- Foot at each end of a drone's two landing skids; the aircraft stands on four of them. 80,000 a year.
- The skid is a smooth carbon tube, 16 mm across, with an open, square-cut end.
- A fitting at the middle of the same tube is 21.1 mm across and must not touch a flat floor while the drone stands.
- Load per foot: 23.5 N standing, 94 N in a hard landing.
- It must stay on when the skid is dragged over grass or gravel, yet come off by hand when worn.
- Sun, rain and ozone, −20 to 50 °C.

EPDM stands sun, ozone and frost, and grips a floor. It is pressed as one closed cap.

The outside is 23 mm across, which holds the 21.1 mm fitting 0.95 mm off the floor and leaves 3.5 mm of rubber under the tube to soften a landing. A sleeve 1 mm thinner would put the fitting on the ground first.

No adhesive is needed. The bore is 3% smaller than the tube, 15.5 mm, and grips it over 23 mm of length, so a worn foot can be pulled off and replaced. A 3 mm end wall covers the tube's sharp edge and keeps dirt and water out.

Toward the middle of the skid the outside tapers, over 12 mm, to a lip 1.8 mm thick. Grass slides over that instead of peeling the cushion back. The other end is rounded for the same reason.

CAD program (build123d, mm):

```python
"""Skid cushion. z = 0 at the tube's end."""

import math
from build123d import *

SKID_Z = 11.5
SKID_D = 16
CUSHION_L = 26


def sketch(corners, on=Plane.XY, inset=0):
    """A face within corners (x, y) or (x, y, radius). inset moves every edge inward."""
    points = [Vector(c[0], c[1]) for c in corners]
    hand = math.copysign(1, sum(a.cross(b).Z for a, b in zip(points, points[1:] + points[:1])))
    turns = []
    for k, corner in enumerate(corners):
        come, go = (points[k] - points[k - 1]).normalized(), (points[(k + 1) % len(points)] - points[k]).normalized()
        bend = math.atan2(come.cross(go).Z, come.dot(go))
        left = Vector(0, 0, 1).cross(come + go).normalized()
        tip = points[k] + left * (hand * inset / math.cos(bend / 2))
        if len(corner) > 2 and corner[2]:
            radius = max(corner[2] - inset * hand * math.copysign(1, bend), min(corner[2], 0.5))
            run = radius * abs(math.tan(bend / 2))
            turns.append([tip - come * run, tip + left * math.copysign(radius / math.cos(bend / 2) - radius, bend), tip + go * run])
        else:
            turns.append([tip])
    edges = []
    for turn, following in zip(turns, turns[1:] + turns[:1]):
        if len(turn) == 3:
            edges.append(Edge.make_three_point_arc(*turn))
        if (following[0] - turn[-1]).length > 1e-5:
            edges.append(Edge.make_line(turn[-1], following[0]))
    return on * Face(Wire(edges))


def turned(profile, on=Plane.XY, mode=Mode.ADD):
    """Revolves a half section of (radius, height) about the plane's normal."""
    section = Plane(on.origin, x_dir=on.x_dir, z_dir=-on.y_dir)
    return revolve(sketch(profile, section), Axis(on.origin, on.z_dir), mode=mode)


bore, mouth = 0.97 * SKID_D / 2, 3 - CUSHION_L
with BuildPart() as cushion:
    turned([(0, 0), (bore, 0), (bore, mouth), (bore + 1.8, mouth), (SKID_Z, mouth + 12, 8), (SKID_Z, 3, 2.5), (0, 3)])

result = cushion.part
```
